A heading encoder on an AGV drive unit reads the turn of a large toothed ring. Design the pinion on its shaft. Heights are from the top of the encoder's bracket.
- Ring: module 6, 139 teeth, 20° pressure angle, profile shift +0.5, teeth thinned by 0.2. They run from 10 to 70 up.
- Shaft centre 471 from the ring's axis.
- Shaft: 10 mm, ending 25 up, with a flat 4.5 from its axis from 7 up. The encoder's pilot ends 5 up.
- The deck is 80 up.
- The ring turns 165° each way. Lost motion at most 0.1° of heading.
- Only the encoder's own friction to drive. Greasy, some metal dust.
- One a unit, 120 a year.

The ring fixes module 6, and the centre distance gives 471 / 6 − 0.5 = 78.5 − 0.5 = 78, half the sum of the teeth. That leaves 156 − 139 = 17 teeth, about the fewest that a 20° hob cuts without undercutting them.

There is almost no load, so plain C45 is turned, hobbed and blackened. The teeth are 20 wide and run from 17 to 37 up, wholly within the ring's.

Below them is a hub, 30 across and 11 long, starting 1 mm above the encoder's pilot. It gives an M5 set screw a place on the shaft's flat, clear of the teeth. The 10 mm bore goes right through.

The teeth are thinned by 0.2. With the ring's thinning, the backlash is about 0.45 mm on a 417 radius, or 0.06° of heading.

The part in CadQuery (millimetres):

```python
"""Encoder pinion; z = 0 is the hub's underside, 6 above the top of the encoder's bracket."""

from math import acos, atan2, cos, degrees, hypot, pi, radians, sin, tan
import cadquery as cq

RING_MODULE = 6
ENCODER_TEETH = 17
ENCODER_GEAR_W = 20
ENCODER_HUB = (30, 11)
ENCODER_BACKLASH = 0.2
ENCODER_SHAFT_D = 10


def polar(r, angle):
    return cq.Vector(r * cos(radians(angle)), r * sin(radians(angle)), 0)


def spur_teeth(module, teeth, backlash, shift=0, tip_d=None, first=0):
    """The outline of a 20 degree involute gear with a tooth at the angle first."""
    pitch_r, pressure = module * teeth / 2, radians(20)
    base_r, root_r = pitch_r * cos(pressure), pitch_r - module * (1.25 - shift)
    tip_r = tip_d / 2 if tip_d else pitch_r + module * (1 + shift)
    thickness = module * (pi / 2 + 2 * shift * tan(pressure)) - backlash

    def half_angle(r):
        roll = acos(min(base_r / r, 1))
        return degrees(thickness / 2 / pitch_r + tan(pressure) - pressure - tan(roll) + roll)

    def fillet_point(share):
        """Radius and angle on the root fillet that the hob's rounded corner leaves."""
        corner_r = 0.2 * module
        depth = pitch_r - root_r - corner_r
        rolled, centre = share * depth / tan(pressure), (module * pi - thickness) / 2 - depth * tan(pressure) - corner_r / cos(pressure)
        stretch = 1 + corner_r / hypot(rolled, depth)
        x, y = rolled * stretch, pitch_r - depth * stretch
        return hypot(x, y), 180 / teeth - degrees(atan2(x, y) + (centre - rolled) / pitch_r)

    root, start_r = [fillet_point(share) for share in (0, 0.1, 0.25, 0.45, 0.7)], fillet_point(1)[0]
    flank = [(r, half_angle(r)) for r in (start_r + (tip_r - start_r) * f for f in (0, 0.1, 0.25, 0.5, 0.75, 1))]
    edges = []
    for k in range(teeth):
        middle = first + 360 * k / teeth
        for side in (-1, 1):
            edges += [cq.Edge.makeSpline([polar(r, middle + side * a) for r, a in curve]) for curve in (root + flank[:1], flank)]
        edges.append(cq.Edge.makeThreePointArc(*[polar(tip_r, middle + side * flank[-1][1]) for side in (-1, 0, 1)]))
        edges.append(cq.Edge.makeThreePointArc(*[polar(root_r, middle + 180 / teeth + side * (180 / teeth - root[0][1])) for side in (-1, 0, 1)]))
    return cq.Wire.assembleEdges(edges)


gear = (
    cq.Workplane("XY")
    .add(spur_teeth(RING_MODULE, ENCODER_TEETH, ENCODER_BACKLASH))
    .toPending()
    .extrude(ENCODER_GEAR_W)
    .translate((0, 0, ENCODER_HUB[1]))
)
grub_screw = (
    cq.Workplane("YZ", origin=(0, 0, ENCODER_HUB[1] / 2 - 0.5))
    .circle(5 / 2)
    .extrude(ENCODER_HUB[0] / 2)
)

result = (
    cq.Workplane("XY")
    .circle(ENCODER_HUB[0] / 2)
    .extrude(ENCODER_HUB[1])
    .union(gear)
    .faces("<Z")
    .workplane(origin=(0, 0, 0))
    .hole(ENCODER_SHAFT_D)
    .cut(grub_screw)
)
```
